Here is an intermediate gear for a four-stage reducer. It spins freely on a 2 mm hardened axle, at about 1,200 rpm, while the axle itself turns at 190. Heights z are from the gearbox's seam.

Its end stops are faces at z = -4.9 and 4.95. All gears are module 0.5, 20 degrees. Both mates are nylon and turn on one pin, 10.5 mm away:

- driving it, 12 teeth with shift +0.3, from z = -3.05 to 1.2. Below that pinion is a toothed disc of 7.7 mm radius, whose top is at z = -1.95;
- driven by it, 28 teeth with shift -0.2, thinned by 0.08 mm for backlash, from z = 3.2 to 4.6.

It passes 12 mN m when the car's wheel is stalled. Grease is put in once, for life. Yearly need: 8,000.

At 10.5 mm centres and module 0.5 each pair has 42 teeth. That makes this gear a wheel of 30 and a pinion of 14, with shifts of -0.3 and +0.2 to match their mates. I mould both as one piece in acetal, since the mates are nylon.

The wheel runs from z = -1.5 to 0.8, so it passes 0.45 mm above the toothed disc. Below it only a slim hub fits: the disc leaves 2.8 mm from the axle, and the hub's radius is about 2.25 mm. The hub also holds the gear upright on its axle.

The pinion reaches z = 4.7 and covers the full 1.4 mm of its mate. There 12 mN m / 3.5 mm = 3.4 N, and with a form factor of 0.3 the teeth see 16 MPa. The ends keep 0.15 and 0.25 mm from the stops. The bore is 2.1 mm. The wheel's teeth are thinned by 0.08 mm for backlash, so the pinion that drives it keeps its full tips. This gear's own pinion keeps them too, since its 28-tooth mate is thinned likewise.

The model, in CadQuery:

```python
"""Second gear."""

import math
import cadquery as cq

DRAFT = 1  # of moulded walls, degrees
PIN_RUN = 2.1
MODULE = 0.5
PRESSURE_ANGLE = 20
BACKLASH = 0.08
STAGES = [(9, 27, 0.3), (12, 30, 0.3), (14, 28, 0.2), (10, 32, 0.35)]  # pinion, wheel, profile shift: 3 x 2.5 x 2 x 3.2 = 48
SECOND_Z = (-4.75, -1.5, 0.8, 4.7)  # hub, wheel, pinion, top
GEAR_HUB_D = 4.4


def polar(radius, degrees):
    return radius * math.cos(math.radians(degrees)), radius * math.sin(math.radians(degrees))


def turned(*outline):
    """A solid of revolution about z from (radius, z) corners."""
    return cq.Workplane("XZ").polyline(outline).close().revolve(360, (0, 0), (0, 1))


def drafted(d, root, end, draft=DRAFT):
    """A round boss or core pin along z that is d across at its end, and grows toward its root."""
    return turned((0, root), (d / 2 + abs(end - root) * math.tan(math.radians(draft)), root), (d / 2, end), (0, end))


def half_tooth(teeth, shift, radius):
    """Half the angle of an involute tooth at that radius, in radians. The wheels give all the backlash, so that the pinions keep their tips."""
    pressure, pitch = math.radians(PRESSURE_ANGLE), MODULE * teeth / 2
    here = math.acos(min(pitch * math.cos(pressure) / radius, 1))
    thick = MODULE * (math.pi / 2 + 2 * shift * math.tan(pressure)) - (BACKLASH if shift < 0 else 0)
    return thick / (2 * pitch) + math.tan(pressure) - pressure - math.tan(here) + here


def gear_outline(teeth, shift, first, z):
    """Spur teeth at height z; the first points toward that angle."""
    pitch = MODULE * teeth / 2
    root, tip = pitch - MODULE * (1.25 - shift), pitch + MODULE * (1 + shift)
    foot = max(root, pitch * math.cos(math.radians(PRESSURE_ANGLE)))
    middle = (foot + tip) / 2
    spot = lambda k, side, r: polar(r, first + k * 360 / teeth + side * math.degrees(half_tooth(teeth, shift, r)))
    outline = cq.Workplane("XY", origin=(0, 0, z)).moveTo(*spot(0, -1, root))
    for k in range(teeth):
        if k > 0:
            outline = outline.lineTo(*spot(k, -1, root))
        if foot > root:
            outline = outline.lineTo(*spot(k, -1, foot))
        outline = (
            outline.threePointArc(spot(k, -1, middle), spot(k, -1, tip))
            .lineTo(*spot(k, 1, tip))
            .threePointArc(spot(k, 1, middle), spot(k, 1, foot))
        )
        if foot > root:
            outline = outline.lineTo(*spot(k, 1, root))
    return outline.close()


def toothed(stage, is_pinion, toward, z0, z1):
    """The pinion or wheel of a stage, with a tooth of the pinion and a gap of the wheel toward its mate."""
    pinion, wheel, shift = STAGES[stage]
    if is_pinion:
        outline = gear_outline(pinion, shift, toward, z0)
    else:
        outline = gear_outline(wheel, -shift, toward + 180 / wheel, z0)
    return outline.extrude(z1 - z0)


stage = 1
toward = 180

hub, wheel, pinion, top = SECOND_Z
result = (
    drafted(GEAR_HUB_D, wheel, hub)
    .union(toothed(stage, False, toward, wheel, pinion))
    .union(toothed(stage + 1, True, toward, pinion, top))
    .cut(cq.Workplane("XY").circle(PIN_RUN / 2).extrude(10, both=True))
)
```
